A small indoor robot throws balls with a motor-driven arm. The arm's mount hangs from a level rail across the frame. Design that rail. All distances run from the face of the upright mast that the rail butts against.

- The mast is 15 mm slotted profile; its slots take M3 slot nuts.
- A 15 mm post rises from the rail's top face, centred at 162.5 mm, to the top frame, and holds the rail up.
- Angle brackets tie the rail to the mast and to both sides of the post. Their M3 screws enter the rail's top face at 13, 142 and 183 mm.
- The mount bears on the underside from 115.5 to 201.5 mm. Its two M3 screws come from below at 148.5 and 196.5 mm.
- A small lead guide sits on top near 64 mm and may be moved later.
- The mount weighs about 0.6 kg with its motor and arm. At stall it turns against the rail with 0.55 N m.
- One rail a year.

The rail has to take fixings on its top and its underside, and one of them may move. I use the same 15 mm slotted 6063 profile as the mast. Every fixing then goes into a slot, and the rail needs no holes.

The length is 205 mm. The mount ends at 201.5 mm, so its whole foot bears on the rail.

The far screw hangs 34 mm beyond the post. Stall torque over the 48 mm between the screws gives 11.5 N, and half the weight adds 3 N. That makes about 0.5 N m at the post. With a section modulus of roughly 380 mm³ the stress is 1.3 MPa, so strength doesn't decide the section.

It is sawn square at both ends. The nuts for the top and the underside are fed in at the end beyond the post, before the brackets and the mount are screwed on. After that the nuts at 183 mm on top and 196.5 mm below block the way, and only the side slots stay open. The guide can still be moved, as its nut slides between those at 13 and 142 mm.

CAD program (build123d, mm):

```python
"""Spine rail, drawn upright along z; both ends are alike, so either may meet the mast."""

from build123d import *

M3 = 3
RAIL, RAIL_EDGE, RAIL_BORE, RAIL_TAP = 15, 0.5, 2.5, 12
SLOT, SLOT_LIP, SLOT_W, SLOT_H, SLOT_FLOOR = 3.4, 1.2, 5.8, 2.6, 2.4
HALF = RAIL / 2
SPINE_L = 205
BASE = (Align.CENTER, Align.CENTER, Align.MIN)


def rail_outline():
    """The profile's corners, anticlockwise."""
    lip = HALF - SLOT_LIP
    right = [(HALF - RAIL_EDGE, HALF), (SLOT / 2, HALF), (SLOT / 2, lip), (SLOT_W / 2, lip), (SLOT_W / 2, lip - SLOT_H),
             (SLOT / 2, lip - SLOT_H), (SLOT / 2, SLOT_FLOOR + RAIL_EDGE), (SLOT / 2 - RAIL_EDGE, SLOT_FLOOR)]
    side, points = right + [(-x, y) for x, y in reversed(right)], []
    for _ in range(4):
        points, side = points + side, [(-y, x) for x, y in side]
    return points


length = SPINE_L
tapped = False

with BuildPart() as part:
    with BuildSketch():
        Polygon(*rail_outline(), align=None)
        Circle(RAIL_BORE / 2, mode=Mode.SUBTRACT)
    extrude(amount=length)
    if tapped:
        Cylinder(M3 / 2, RAIL_TAP, align=BASE, mode=Mode.SUBTRACT)

result = part.part
```
